Each of three levelling screws under an instrument platform needs a body that guides its ram and holds its spindle bearing. The screw's axis is vertical, and z = 0 is the platform's underside. The stainless ram is 17.96 mm across and moves 6 mm each way; at mid-stroke its top is at z = -45. A disc on its foot rises to z = -73.

The ram has a keyway 4.6 mm wide, centred at z = -65.5 at mid-stroke, facing the platform's centre. An M5 x 0.5 sensor must see its upper end from z = -56.5. The bearing, 10 x 30 x 9 mm, lies between z = -30 and -21. A motor carrier with an M32 x 1 thread up to z = 4 holds it down. The body is held by a 60 mm sleeve with a 41.96 mm press bore, chamfered 0.5 mm at both ends, from z = -26 to 0, and enters a 42.06 mm platform bore. It carries up to 700 N along the axis, outdoors, -20 to 40 °C. Six a year.

Phosphor bronze lets the body be its own slide bearing, so no bush is pressed in. It grows with heat almost like stainless steel, and the ram's 0.04 mm of play stays the same in frost and sun.

The 18 mm bore still guides 20 mm of the ram when it is fully out. The same bore ends in the bearing's shoulder, where it clears the 17 mm inner ring. Guide bore, bearing seat and M32 thread are turned in one chucking, so ram and spindle share one axis.

Outside, a 30 mm nose with 6 mm walls widens in a taper to 46 mm. There a step meets the sleeve's lower end and takes the load directly: 700 N on about 210 mm² is 3.3 MPa. The press fit only has to keep the body in place.

An M6 hole takes a dog screw for the keyway, which stops the ram turning and ends its stroke. The sensor's thread sits 9 mm above it.

The model, in FreeCAD:

```python
"""Screw housing. Its nose's lower end lies on z = 0, 72 mm below the platform's underside, and the platform's centre lies toward -x.
The Z_ heights are the instrument's, in which that underside lies at 735."""

import FreeCAD as App
import Part
from FreeCAD import Vector

EDGE = 0.5
THRUST_D = 30
THRUST_W = 9
PILOT_H = 4
Z_NOSE, NOSE_D, Z_TAPER, Z_TAPER_TOP, TAPER_D = 663, 30, 683, 702, 46
Z_BOSS = 709
HOUSING_D = 42
RAM_D = 18
Z_KEY = 669.5
KEY_ANGLE = 180
Z_LEVEL_SWITCH = Z_KEY + 9
Z_SPINDLE_BEARING = 705
CARRIER_THREAD = 32
CARRIER_SKIRT = 5.5
Z_CARRIER = Z_SPINDLE_BEARING + THRUST_W
Z_PLATFORM = 735


def half_section(*corners):
    """Half section of a turned piece from (diameter, z) corners; a third number chamfers that corner."""
    spots, points = [Vector(c[0] / 2, 0, c[1]) for c in corners], []
    for k, (corner, spot) in enumerate(zip(corners, spots)):
        beside = (spots[k - 1], spots[(k + 1) % len(spots)])
        points += [spot + (other - spot).normalize() * corner[2] for other in beside] if len(corner) > 2 else [spot]
    return Part.Face(Part.makePolygon(points + points[:1]))


def hole(d, angle, z):
    """A radial hole from the axis out through the nose's wall."""
    outward = App.Rotation(Vector(0, 0, 1), angle).multVec(Vector(1, 0, 0))
    return Part.makeCylinder(d / 2, NOSE_D, Vector(0, 0, z), outward)


taper, wide, boss, top, seat, run = (z - Z_NOSE for z in (Z_TAPER, Z_TAPER_TOP, Z_BOSS, Z_PLATFORM + PILOT_H, Z_SPINDLE_BEARING, Z_CARRIER + CARRIER_SKIRT))
section = half_section((RAM_D, 0, EDGE), (NOSE_D, 0, EDGE), (NOSE_D, taper), (TAPER_D, wide), (TAPER_D, boss), (HOUSING_D, boss), (HOUSING_D, top, 1), (CARRIER_THREAD, top),
                       (CARRIER_THREAD, run), (CARRIER_THREAD + 0.4, run), (CARRIER_THREAD + 0.4, run - 2), (THRUST_D, run - 2), (THRUST_D, seat), (RAM_D, seat))
part = section.revolve(Vector(0, 0, 0), Vector(0, 0, 1), 360)
part = part.cut(hole(6, KEY_ANGLE, Z_KEY - Z_NOSE))
part = part.cut(hole(5, KEY_ANGLE, Z_LEVEL_SWITCH - Z_NOSE))  # M5 x 0.5

result = part
Part.show(result)
```
